This is the moving part of a relief valve in a vacuum booster. Its own weight keeps it shut, without spring or power. Heights are from the seat's face.

- Seat: a flat ring, 100 mm inside and 108 outside. The valve must open at 4 kPa from below.
- It rises 25 mm, until its top meets a rubber buffer whose underside is at 101.
- It slides on a fixed vertical rod of 13.8 mm, which comes from above and ends at 38.
- A bronze bush, 20 mm outside, 38 long and 0.05 kg, is pressed in flush with its top and runs on the rod.
- It must drop freely, and it lifts out through an opening of 130.
- Clean, dry gas up to 100 °C; nothing may flake off.
- Yearly need: 300.

Weight is the main requirement: 4 kPa on a 100 mm bore is 0.004 × 7854 = 31.4 N, or 3.2 kg with the bush. The buffer at 101 and the lift of 25 fix the height at 76 mm.

Within that height the piece must be dense. A body of 80 mm on a rim of 108 holds about 410 cm³, which is 3.2 kg in steel. In aluminium the same shape would open at about 1.4 kPa. I chose stainless 420, turned from bar, since it can stay bare in the gas. The underside is lapped to seal on the flat ring.

The bush sits in a bore of 20 × 38 mm. Below it a 16 mm hole goes on to a depth of 65, because at full lift the rod reaches 63. The close bush would trap gas in that hole and slow the poppet, so a 4 mm cross hole vents it.

The part in OpenSCAD (millimetres):

```openscad
// Poppet.

$fn = 192;

BOSS_BLEND = 3;
BREAK = 0.5;
CHAMFER = 1;
SEAT_LAND = 108;
POPPET_H = 76;
POPPET_R = 40;
POPPET_RIM = 8.5;
POPPET_DISC = 14;
LIFT = 25;
BUSH_D = 20;
BUSH_L = 38;
ROD_ROOM = 16;
ROD_ROOM_L = BUSH_L + LIFT + 2;
VENT_D = 4;
VENT_AT = 20;
DRILL_POINT = 0.3;

eps = 0.01;
rim = SEAT_LAND / 2;

// The boss blend is tangent to the sloping disc and the upright boss.
slope = atan2(POPPET_DISC - POPPET_RIM, rim - POPPET_R);
blend_r = POPPET_R + BOSS_BLEND;
blend_z = POPPET_DISC + BOSS_BLEND * (1 - sin(slope)) / cos(slope);
blend_steps = 32;

module body() {
    rotate_extrude()
        polygon(concat(
            [
                [0, 0],
                [rim - BREAK, 0],
                [rim, BREAK],
                [rim, POPPET_RIM]
            ],
            [
                for (i = [0 : blend_steps])
                    let (a = 270 - slope - (90 - slope) * i / blend_steps)
                        [blend_r + BOSS_BLEND * cos(a), blend_z + BOSS_BLEND * sin(a)]
            ],
            [
                [POPPET_R, POPPET_H - CHAMFER],
                [POPPET_R - CHAMFER, POPPET_H],
                [0, POPPET_H]
            ]
        ));
}

// Rod room with a drill point, bush bore and its chamfered mouth.
module bore() {
    translate([0, 0, POPPET_H])
        rotate_extrude()
            polygon([
                [0, -ROD_ROOM_L - DRILL_POINT * ROD_ROOM],
                [ROD_ROOM / 2, -ROD_ROOM_L],
                [ROD_ROOM / 2, -BUSH_L],
                [BUSH_D / 2, -BUSH_L],
                [BUSH_D / 2, -BREAK],
                [BUSH_D / 2 + BREAK + eps, eps],
                [0, eps]
            ]);
}

// vents the room under the rod
module vent() {
    translate([0, 0, VENT_AT])
        rotate([0, 90, 0])
            cylinder(d = VENT_D, h = POPPET_R + eps);
}

difference() {
    body();
    bore();
    vent();
}
```
